In a chip conveyor, coolant reaches the pump through a slotted screen above the lower run of the belt. Fine chips would blind it, so a wiping lip rides on the back of two of the scrapers.

Heights are from the row of screws that holds the lip:

- Mounting: between two flat steel bars, 20 mm high and centred on the row. Three M6 screws, 100 mm apart.
- Screen: 230 mm wide, centred on the screws, its underside 35 mm up. A ramp leads under it from either side.
- On the way back the belt runs upside down over a steel deck, 40 mm from the row. The lip must not drag on it.
- Speed 20 mm/s, one pass about every six minutes. The belt sometimes runs backward.
- The coolant is a water-based emulsion with oil and abrasive fines.
- 120 a year, replaced as they wear.

The lip has to touch the screen at 35 mm and miss the deck at 40 mm. I let it stand 38 mm above the screws: it overlaps the screen by 3 mm and clears the deck by 2 mm.

It must give way by those 3 mm in both directions, so it is rubber. NBR stands the oil in the emulsion. It is a plain rectangle cut from 5 mm sheet, which needs no mould and makes a cheap wearing part.

The bars grip the lowest 20 mm. Above them 28 mm of rubber are free to bend back as the lip runs under the screen, and to bend the other way when the belt reverses.

At 250 mm it is 10 mm wider than the screen on each side, so no strip stays unwiped. The three holes are 6.6 mm, an easy fit on the M6 screws.

The model, in build123d:

```python
"""Squeegee. Rubber. It reaches 3 higher than the screen's underside, and bends back to wipe it; one of the two passes every six minutes"""

from build123d import *

SCRAPER_LEG = 50
SCRAPER_REACH = 27
SQUEEGEE_W = 250
SQUEEGEE_T = 5
SQUEEGEE_PROUD = 8
SQUEEGEE_Z, SQUEEGEE_BAR, SQUEEGEE_SCREWS = -7, 20, [(100 * k, 0) for k in range(-1, 2)]
BLADE_HOLE = 6.6


def outline(*corners):
    """A polygon; a third number rounds that corner."""
    with BuildSketch() as sketch:
        Polygon(*[c[:2] for c in corners], align=None)
        for x, y, radius in (c for c in corners if len(c) == 3):
            fillet(sketch.vertices().sort_by_distance((x, y, 0))[0], radius)
    return sketch.sketch


def drill(plane, points, d, depth):
    """Holes in the open part, from a plane along its normal."""
    with BuildSketch(plane) as sketch:
        with Locations(*points):
            Circle(d / 2)
    extrude(sketch.sketch, depth, mode=Mode.SUBTRACT)


def block(xs, ys, zs, radius=0, mode=Mode.ADD):
    """A block between limits, its upright edges rounded."""
    corners = [(xs[i], ys[k], radius)[:3 if radius else 2] for i, k in ((0, 0), (1, 0), (1, 1), (0, 1))]
    extrude(Plane.XY.offset(zs[0]) * outline(*corners), zs[1] - zs[0], dir=(0, 0, 1), mode=mode)


top = SCRAPER_LEG - SCRAPER_REACH + SQUEEGEE_PROUD - SQUEEGEE_Z
thick = SQUEEGEE_T
hole = BLADE_HOLE

with BuildPart() as layer:
    block((-SQUEEGEE_W / 2, SQUEEGEE_W / 2), (-SQUEEGEE_BAR / 2, top), (0, thick))
    drill(Plane.XY, SQUEEGEE_SCREWS, hole, thick)

result = layer.part
```
